Design the robot's rear panel: it carries the controls and frames the battery doorway. Heights are above ground; lengths run from the frame rails' rear ends.

The rails span 195 to 225 high, outer faces 300 apart, with M6 slots along them. The panel's outer face lies 9 behind their ends at mid-height and leans forward 3 degrees with the shell. The shell's window is 256 wide, 277 high and open below; it laps over a seal on the panel, 10 mm wide at the sides and 8.5 at the top. The battery drawer needs 190 wide, up to 186 high, and open below; its door reaches 203. Castors sweep to 14 ahead of the rail ends.

To fit: a 50 mm fan (40 pitch), a stop button (22 hole, 40 head), a main switch (19 hole, 32 knob), two push buttons and a charge socket (16 holes, heads up to 19). The stop button takes 100 N. Five a year.

The panel has to hang on the rails' outer sides, so it becomes a channel that straddles them: 3 mm 5052-H32, laser-cut, both flanges bent inward, 306 wide and 237 tall.

The flanges are 20 deep, which keeps them behind the castors' sweep. Only at rail height do they grow into 52 deep tabs, each with two M6 holes.

The doorway is 196 wide and reaches 193, which leaves 3 at each side of the drawer and 7 above it. Between the door's top and the window's edge 74 mm remain, so fan and controls stand in one row at 248, with the stop button in the middle. The panel passes the window by 10 at the top and 25 at the sides, for the seal.

With 100 N on the button, the 94 mm band bends with 7.5 N m. Less the button's hole that is 70 MPa. It may give 1 to 4 mm, depending on how stiffly the corners hold; to be tried.

The model, in FreeCAD:

```python
"""Rear panel. A channel that straddles the rails' ends. It carries the switches and frames the battery door.

It is drawn without its lean: the origin lies on the sheet's inner face, in the middle of the row of switches; x runs to the robot's right, y up, z out to the rear.
BODY_REAR and PANEL_BOLT_YS are lengths along the robot, in which the rails end at 580.
"""

import math
import FreeCAD as App
import Part
from FreeCAD import Vector

WALL = 3
DRAFT = 3
SKIRT_Z = 46
LEAN = math.tan(math.radians(DRAFT))
BODY_REAR = 605
TRIM_R = 6
HATCH_GAP = 4
PROFILE = 30
HALF = PROFILE / 2
RAIL_X = 135
RAIL_Z = 210
RAIL_TOP, RAIL_LOW, RAIL_OUT = RAIL_Z + HALF, RAIL_Z - HALF, RAIL_X + HALF
SHEET, BEND_R = 3, 3
CLEAR = {3: 3.4, 4: 4.5, 5: 5.5, 6: 6.6, 8: 9}  # ISO 273 clearance holes
DOORWAY_W = 196
DOORWAY_TOP = 193
PANEL_Z, PANEL_LOW, PANEL_TOP, PANEL_BOLT_YS = 248, 50, 287, (548, 568)  # the switches stand in a row at PANEL_Z
PANEL_FLANGE, PANEL_TAB = 20, 52
PANEL_PARTS = {"fan": (-90, 46), "restart": (-44, 16.2), "stop": (0, 22.3), "switch": (42, 19.3), "release": (76, 16.2), "charger": (104, 16.2)}  # x to the robot's left, hole
FAN_PITCH = 40


def grid(pitch, at=(0, 0)):
    return [(at[0] + i * pitch[0] / 2, at[1] + j * pitch[1] / 2) for i in (1, -1) for j in (1, -1)]


REAR_TRIM = Vector(0, BODY_REAR - LEAN * (PANEL_Z - SKIRT_Z), PANEL_Z)
PANEL_PLANE = App.Placement(REAR_TRIM, App.Rotation(Vector(-1, 0, 0), Vector(0, -LEAN, 1), Vector(0, 1, LEAN), "ZXY")) * App.Placement(
    Vector(0, 0, -WALL - HATCH_GAP - SHEET), App.Rotation())


def outline(points, radii):
    """A closed outline with square corners; radii rounds the corners that it names by their place in the list."""
    corners = []
    for k, point in enumerate(points):
        radius = radii.get(k, 0)
        back = (points[k - 1] - point).normalize()
        ahead = (points[(k + 1) % len(points)] - point).normalize()
        middle = point + (back + ahead) * (radius * (1 - math.sqrt(0.5)))
        corners.append((point + back * radius, middle, point + ahead * radius))
    edges = []
    for k, (start, middle, end) in enumerate(corners):
        edges.append(Part.LineSegment(corners[k - 1][2], start).toShape())
        if k in radii:
            edges.append(Part.Arc(start, middle, end).toShape())
    return Part.Face(Part.Wire(edges))


def bent_channel(length):
    """A sheet bent square around the rails, its legs down to z = -length."""
    inner, outer = RAIL_OUT, RAIL_OUT + SHEET
    points = [(-outer, -length), (-outer, SHEET), (outer, SHEET), (outer, -length),
              (inner, -length), (inner, 0), (-inner, 0), (-inner, -length)]
    radii = {1: BEND_R + SHEET, 2: BEND_R + SHEET, 5: BEND_R, 6: BEND_R}
    section = outline([Vector(x, -PANEL_Z, z) for x, z in points], radii)
    return section.extrude(Vector(0, 2 * PANEL_Z, 0))


PANEL_FOOT, PANEL_HEAD = PANEL_LOW - PANEL_Z, PANEL_TOP - PANEL_Z
PANEL_BOLTS = [PANEL_PLANE.inverse().multVec(Vector(0, y, RAIL_Z)) for y in PANEL_BOLT_YS]


def panel_openings():
    low, depth = -SHEET, 3 * SHEET
    openings = []
    for x, hole in PANEL_PARTS.values():
        openings.append(Part.makeCylinder(hole / 2, depth, Vector(-x, 0, low)))
    for x, y in grid((FAN_PITCH, FAN_PITCH), (-PANEL_PARTS["fan"][0], 0)):
        openings.append(Part.makeCylinder(CLEAR[4] / 2, depth, Vector(x, y, low)))
    top = DOORWAY_TOP - PANEL_Z
    doorway = [(-DOORWAY_W / 2, -PANEL_Z), (DOORWAY_W / 2, -PANEL_Z), (DOORWAY_W / 2, top), (-DOORWAY_W / 2, top)]
    face = outline([Vector(x, y, low) for x, y in doorway], {k: TRIM_R for k in range(4)})
    openings.append(face.extrude(Vector(0, 0, depth)))
    return openings


def panel_flange(root):
    """A flange in (y, z), from z = root inward: narrow beside the castors, with a tab that is screwed to the rail."""
    low, high = RAIL_LOW - PANEL_Z, RAIL_TOP - PANEL_Z
    edge = [(PANEL_FOOT, root), (PANEL_FOOT, -PANEL_FLANGE), (low, -PANEL_FLANGE), (low, -PANEL_TAB), (high, -PANEL_TAB), (high, -PANEL_FLANGE),
            (PANEL_HEAD, -PANEL_FLANGE), (PANEL_HEAD, root)]
    left, width = -2 * RAIL_OUT, 4 * RAIL_OUT
    face = outline([Vector(left, y, z) for y, z in edge], {k: 4 for k in range(1, 7)})
    bolts = [Part.makeCylinder(CLEAR[6] / 2, width, Vector(left, bolt.y, bolt.z), Vector(1, 0, 0)) for bolt in PANEL_BOLTS]
    return face.extrude(Vector(width, 0, 0)).cut(bolts)


# the flange's outline trims the channel's legs and ends
panel = bent_channel(2 * PANEL_TAB).common(panel_flange(2 * SHEET))
panel = panel.cut(panel_openings())

result = panel.removeSplitter()
Part.show(result)
```
